Job: insulate the rear end of a servo motor's stator core, guide twelve coils while they are wound, and carry the circuit board that joins them. Heights are measured from the core's end.

1. Core: twelve teeth, 6.4 mm wide, from 22.6 to 35.6 mm from the axis, the first at 15°. The 43 mm bore stays free.
2. Location: radial slots in the core, 2 mm wide and 2.6 mm long, centred 36.8 mm from the axis at 45°, 135° and 255°.
3. Coils: 0.71 mm wire, up to 4.4 mm high at the inner end of a tooth and 7.6 mm at the outer end. Each coil's two ends rise 36.2 mm from the axis, 3.2 mm either side of the tooth's middle.
4. Board: underside at 10 mm, 1.6 mm thick, with 1.6 mm holes 36.8 mm from the axis at 45°, 165° and 255°.
5. Housing: 80 mm bore.
6. Up to 150 °C; resin is poured round it.
7. 12,000 a year.

Heat and fine detail lead to PPS with 40 % glass, injection moulded. It bears 150 °C and fills thin ribs.

A 76 mm ring, 10 mm high, stands behind the coils and sets the board's height. Over each tooth runs a saddle 3 mm high with 1.5 mm rounded edges, so the wire does not bend sharply. It is cored from below to walls of 1.5 mm. At the inner end a 5.5 mm cheek stands above the 4.4 mm coil and keeps its turns out of the bore.

Three pegs of 2.02 mm press lightly between the flanks of the 2 mm slots. Along each slot there is 0.3 mm at either end, so shrinkage does not shift the centre. The uneven angles allow one position only.

Grooves 0.8 mm wide hold the wire ends upright, so that the board drops over all 24 at once. Three tapered pegs, 1.5 mm thick and 3 mm high, locate the board.

The part in CadQuery (millimetres):

```python
"""Rear insulator."""

from math import cos, radians, sin, tan
import cadquery as cq

DRAFT = 1.5
TEETH = 12
TOOTH_W = 6.4
TIP_AT = 22.6
YOKE_AT = 35.6
PEG_AT = 36.8
PEG_SLOT_W = 2
PEG_FIT = 0.02
PEG_L = 2.5
PEG_ANGLES = (45, 135, 255)
INSULATOR_D = 76
REAR_WALL_H = 10
INSULATOR_DRAFT = 0.75
SADDLE_H, SADDLE_R, SADDLE_WALL, CHEEK_AT, CHEEK_W, CHEEK_H, CHEEK_DRAFT = 3, 1.5, 1.5, 21.6, 8.6, 5.5, 0.5
TAIL_AT = 36.2
TAIL_APART = 6.4
TAIL_GROOVE_W = 0.8
TAIL_GROOVE_FLOOR = 6.3
BOARD_PEG_D = 1.5
BOARD_PEG_L = 3
BOARD_PEG_ANGLES = (45, 165, 255)


def polar(r, angle):
    return r * cos(radians(angle)), r * sin(radians(angle))


def drop(length, angle):
    return length * tan(radians(angle))


HALF_SLOT = 180 / TEETH
SLOT_ANGLES = [k * 360 / TEETH for k in range(TEETH)]

PEGS = [polar(PEG_AT, a) for a in PEG_ANGLES]
SLOT_H = YOKE_AT - TIP_AT


def insulator(high):
    """Stands on the stack's end with three pegs in it: a wall, and for each tooth a saddle and a cheek."""
    half, lean = TOOTH_W / 2, drop(high, INSULATOR_DRAFT)
    saddle = (
        cq.Workplane("YZ", origin=(TIP_AT - 0.5, 0, 0))
        .polyline([(half, 0), (half - 0.05, SADDLE_H), (0.05 - half, SADDLE_H), (-half, 0)])
        .close()
        .extrude(SLOT_H + 1)
        .edges("|X and >Z")
        .fillet(SADDLE_R)
    )
    cheek = (
        cq.Workplane("XY", origin=((CHEEK_AT + TIP_AT) / 2, 0, 0))
        .rect(TIP_AT - CHEEK_AT, CHEEK_W)
        .extrude(CHEEK_H, taper=CHEEK_DRAFT)
    )
    core = (  # cored from below
        cq.Workplane("XY", origin=(TIP_AT + SLOT_H / 2, 0, 0))
        .placeSketch(cq.Sketch().rect(SLOT_H - 1, TOOTH_W - 2 * SADDLE_WALL).vertices().fillet(0.8))
        .extrude(SADDLE_H - SADDLE_WALL, taper=2)
    )
    saddle = saddle.union(cheek).cut(core)

    bore = (
        cq.Workplane("XY")
        .polygon(TEETH, 2 * YOKE_AT / cos(radians(HALF_SLOT)))
        .workplane(offset=high)
        .polygon(TEETH, 2 * (YOKE_AT + lean) / cos(radians(HALF_SLOT)))
        .loft(ruled=True)
    )
    ring = cq.Workplane(obj=cq.Solid.makeCone(INSULATOR_D / 2, INSULATOR_D / 2 - lean, high)).cut(bore)
    for angle in SLOT_ANGLES:
        ring = ring.union(saddle.rotate((0, 0, 0), (0, 0, 1), angle + HALF_SLOT))
    pegs = cq.Workplane("XY").pushPoints(PEGS).circle((PEG_SLOT_W + PEG_FIT) / 2).extrude(-PEG_L)
    return ring.union(pegs).faces("<Z").edges().chamfer(0.3)


BOARD_PEGS = [polar(PEG_AT, a) for a in BOARD_PEG_ANGLES]

ring = insulator(REAR_WALL_H)

# grooves hold each coil's start and finish upright under the board's holes
flare = 2 * drop(REAR_WALL_H, DRAFT)
groove = (
    cq.Workplane("XY", origin=(TAIL_AT - TAIL_GROOVE_W / 2, TAIL_APART / 2, TAIL_GROOVE_FLOOR))
    .rect(2 * TAIL_GROOVE_W, TAIL_GROOVE_W)
    .workplane(offset=REAR_WALL_H)
    .rect(2 * TAIL_GROOVE_W + flare, TAIL_GROOVE_W + flare)
    .loft()
)
grooves = groove.union(groove.translate((0, -TAIL_APART, 0)))
for angle in SLOT_ANGLES:
    ring = ring.cut(grooves.rotate((0, 0, 0), (0, 0, 1), angle + HALF_SLOT))

board_peg_tip = BOARD_PEG_D / 2 - drop(BOARD_PEG_L, INSULATOR_DRAFT)
board_peg = (
    cq.Workplane("XZ")
    .polyline([
        (0, 0),
        (BOARD_PEG_D / 2, 0),
        (board_peg_tip + drop(0.3, INSULATOR_DRAFT), BOARD_PEG_L - 0.3),
        (board_peg_tip - 0.3, BOARD_PEG_L),
        (0, BOARD_PEG_L),
    ])
    .close()
    .revolve(360, (0, 0, 0), (0, 1, 0))
)
for x, y in BOARD_PEGS:
    ring = ring.union(board_peg.translate((x, y, REAR_WALL_H)))

result = ring
```
